We need 1,200 a year of the horizontal door seal for a dry nitrogen cabinet: one along the top and one along the bottom of each of four doors.

Take the middle of the door's edge as datum. The door is 550 mm wide with a flat back. The seal closes on a flat steel land that starts level with the door's edge and runs 22 mm inward. At both ends it joins upright side seals of the same section, whose centrelines lie 264 mm either side of the datum and 11 mm in from the door's side edges.

Latched, the gap between door and land is 5.6 mm at the hinges and 6.1 mm at the latch. Keep the squeeze between 20 and 30% all along. Hinges and latch allow about 0.2 N of push per millimetre of seal. It meets nitrogen, isopropanol and water, and may contain no silicone or grease.

The seal has to fill a gap that varies by 0.5 mm, yet push back gently. Closed-cell EPDM sponge does both, keeps gas out of its pores and stands isopropanol.

At 8 mm high it is squeezed 30% at 5.6 mm and 24% at 6.1 mm. The section is 15 mm wide with 7 mm radii on its top corners, nearly a half-round. A plain rectangle in sponge of 20 kPa would push with 0.020 × 15 = 0.30 N/mm, which is too much. The rounded crest touches over a narrower band, for an estimated 0.18 N/mm, still to be tested.

The flat base gives adhesive tape its full 15 mm. Centred 11 mm from the door's edge, the strip leaves 3.5 mm of land on each side.

The section is even, so it is extruded and cut to length. Both ends are mitred at 45°, 528 mm apart on the centreline, so the crest runs on round the corner. A square end against a rounded flank would leave a leak.

The model, in CadQuery:

```python
"""Cross gasket.

The origin is the middle of the taped base, 11 mm in from the door's edge.
+Y points out to that edge and +Z to the steel land.
"""

import cadquery as cq

DOOR_W = 550
GASKET_W, GASKET_H, GASKET_R, GASKET_INSET = 15, 8, 7, 11  # half-round D profile


def make_gasket(door_size):
    half = door_size / 2 - GASKET_INSET
    w = GASKET_W / 2
    strip = (
        cq.Workplane("XY")
        .box(door_size, GASKET_W, GASKET_H, centered=(True, True, False))
        .edges("|X and >Z")
        .fillet(GASKET_R)
    )
    # 45 degree mitres at both ends
    mitred = (
        cq.Workplane("XY")
        .polyline([(-half + w, -w), (half - w, -w), (half + w, w), (-half - w, w)])
        .close()
        .extrude(GASKET_H)
    )
    return strip.intersect(mitred)


result = make_gasket(DOOR_W)
```
